The fixed sheave of a kart's jackshaft pulley is thin sheet, and this part ties it to the steel post that turns with the shaft. From the sheave's flat back, 95 mm across, there is 10.2 mm of depth to the end of the pulley, and that must also hold fastener heads 3.6 mm high. The sheave has six 6.2 mm holes at radius 32.5 mm; the heads are 10.5 mm across. The post is 31.9 mm in diameter with a 44 mm head at its end, whose face can be placed to suit. The sheave passes on 44 N m, and the belt pushes it toward the head with about 1,420 N, off centre, so the load goes round once a turn. Spray reaches it. Make 30,000 a year.

Depth settles the thickness: 6 mm of plate and 3.6 mm of rivet head use 9.6 of the 10.2 mm. The material is S355, because the part is welded to the post. It is a plain stamped disc, zinc plated after welding.

The 32 mm bore has 0.1 mm of play on the post. The disc sits against the post's head, so the belt's push goes into solid metal, and a 4 mm fillet weld round the head takes the torque. The weld ends at radius 26 mm, and the rivet heads begin at 27.25.

Six holes of 6.2 mm match the sheave. Each rivet carries 44 / (6 × 0.0325) = 226 N from torque, which is light. The 90 mm outside diameter leaves 9.4 mm of metal beyond the holes and stays on the sheave's flat back, supporting it against tilting.

The part in CadQuery (millimetres):

```python
"""Post flange."""

import cadquery as cq

WELD_GAP = 0.1
LOOSE = 0.2
JOURNAL_D = 31.9
FLANGE_D = 90
FLANGE_T = 6
RIVET_D, RIVET_R, RIVETS = 6, 32.5, 6

result = (
    cq.Workplane("XY")
    .circle(FLANGE_D / 2)
    .circle((JOURNAL_D + WELD_GAP) / 2)
    .extrude(FLANGE_T)
    .cut(
        cq.Workplane("XY")
        .polarArray(RIVET_R, 0, 360, RIVETS)
        .circle((RIVET_D + LOOSE) / 2)
        .extrude(FLANGE_T)
    )
)
```
